- Two of these hold an electrical cabinet on the back of a steel column, one 240 mm above and one 240 mm below the cabinet's middle.
- Column: 220 mm square tube with 8 mm wall and 20 mm corner radius.
- Cabinet back: 1.5 mm sheet with two 9 mm holes at each bar, 120 mm apart and level, centred on the column. M8 x 20 screws come from inside the cabinet.
- Cabinet with its contents: about 40 kg, centred some 130 mm from its back.
- The column's wall must not be pierced.
- Indoor welding shop.
- 120 a year.

An 8 mm tube wall gives little thread and must stay closed, so the thread goes into a bar welded on the outside. The screws reach 18.5 mm past the sheet. A 20 mm thick bar takes all of that and keeps their tips 1.5 mm off the column.

The flat part of the column's face is 220 - 2 x 20 = 180 mm wide. A length of 170 mm stays on it, so the bar beds fully. At 50 mm high it has ample metal round two M8 threads, 120 mm apart.

The load is small: 40 kg at 150 mm from the column makes 59 N m, or 123 N of pull on the upper bar.

Rectangular S235 bar already has the right section. It needs only a saw cut and two tapped holes, made in a jig, and it welds well to the column.

The part in CadQuery (millimetres):

```python
"""Cabinet bar, lying on its column side: x is level, y runs along the column and z points to the cabinet."""

import cadquery as cq

BOTH = (-1, 1)
MOUNT_BAR, MOUNT_HOLES = (170, 50, 20), (120, 480)
MOUNT_BAR_HOLES = [(i * MOUNT_HOLES[0] / 2, 0) for i in BOTH]

result = (
    cq.Workplane("XY")
    .box(*MOUNT_BAR, centered=(True, True, False))
    .faces(">Z")
    .workplane()
    .pushPoints(MOUNT_BAR_HOLES)
    .hole(8)
)
```
